Design the main member of a rocking front axle for a small four-wheeled vehicle. From its middle, the upright steering pins stand 245 mm to each side, held by pairs of 10 mm plates with 60 mm of clear height between them; the plates reach inward to 150 mm. A 40 mm square pivot block, 100 mm long fore and aft, sits under the middle. A steering bracket 120 mm wide meets the member 20 mm behind the pins' plane. The turning parts need 45 mm clear inboard of each pin. Each tyre, 322 mm out, carries 1.22 kN, and three times that over a bump. Outdoor use; five a year.

The plates fix the height at 60 mm, and the steering bracket puts the rear face 20 mm behind the pins. A 40 × 60 mm rectangular tube standing on edge meets both, and gives flat faces for every weld.

Bending peaks over the pivot: 1.22 kN × 322 mm = 393 N m. With 4 mm walls the section modulus is about 11,000 mm³, so that is 36 MPa at rest and about 107 over a bump. S355 leaves a factor of more than three against yield. Under repeated load the welds gain nothing from the stronger steel; there the low stress counts. A bump swings it by 107 − 36 = 71 MPa, and a sound fillet weld across the tube takes about 80 two million times.

I saw it to 390 mm. Each end then stops 50 mm short of its steering pin, clear of the turning parts, and still overlaps the plates by 45 mm for welding. The tube itself needs no holes.

The model, in CadQuery:

```python
"""Axle beam."""

import cadquery as cq

TUBE_INNER_R = 0.5
AXLE_W = 40
AXLE_H = 60
AXLE_WALL = 4
AXLE_L = 390


def square_tube(length, w, h, wall):
    """Along x, about the origin."""
    outer = cq.Workplane("YZ").box(w, h, length).edges("|X").fillet(TUBE_INNER_R + wall)
    inner = (
        cq.Workplane("YZ")
        .box(w - 2 * wall, h - 2 * wall, length)
        .edges("|X")
        .fillet(TUBE_INNER_R)
    )
    return outer.cut(inner)


def make_axle_beam():
    return square_tube(AXLE_L, AXLE_W, AXLE_H, AXLE_WALL)


result = make_axle_beam()
```
